The electronics box of a sweeping robot has to reach IP54, and its lid needs a seal. Datum is the box's centre, seen from above.

The box measures 250 × 132 mm outside. Its two long walls end in bare 1.5 mm sheet edges. The short walls end in flanges that turn 18 mm outward. The lid's flat face is 286 × 138 mm.

Four standoffs, 7.1 mm in diameter, rise from the flanges at 135 mm along and 45 mm across, to each side of the centre. They stop the lid 2.5 mm above the rim. The seal stays on the lid when it is opened for service. Fine dust and occasional splashes are expected. We build 400 boxes a year.

Sheet-metal rims are never quite flat, so the seal is soft foam, 4 mm thick. The standoffs let the lid squeeze it to 2.5 mm, or by 38%, however hard the screws are turned.

The outline is that of the lid's flat face, 286 × 138 mm, which makes it easy to place when it is bonded on. The opening is 240 × 122 mm, 5 mm inside the box's outer faces all round. Along the long sides this leaves a band 8 mm wide, into which the bare sheet edge presses. At the short sides the band is 23 mm wide and covers the flange.

Four 8 mm holes clear the standoffs. Each has 11 mm of foam between it and the opening, so the seal runs unbroken inside the screws. Die cutting makes the ring and its holes in one stroke.

The part in OpenSCAD (millimetres):

```openscad
// Box gasket.

$fn = 96;

SIDES = [-1, 1];
BOX_W = 250;
BOX_L = 132;
BOX_FLANGE = 18;
LID_FOAM = 4;

LID_SCREWS = [for (i = SIDES, j = SIDES) [i * (BOX_W / 2 + 10), j * 45]];

LID_W = BOX_W + 2 * BOX_FLANGE;
LID_L = BOX_L + 6;

module rounded_rectangle(w, l, r) {
    offset(r = r)
        square([w - 2 * r, l - 2 * r], center = true);
}

module pierce(places, d, reach = 6) {
    difference() {
        children();
        for (place = places)
            translate(place)
                cylinder(d = d, h = 2 * reach, center = true);
    }
}

module gasket() {
    pierce(LID_SCREWS, 8)
        linear_extrude(height = LID_FOAM)
            difference() {
                rounded_rectangle(LID_W, LID_L, 3);
                rounded_rectangle(BOX_W - 10, BOX_L - 10, 3);
            }
}

gasket();
```
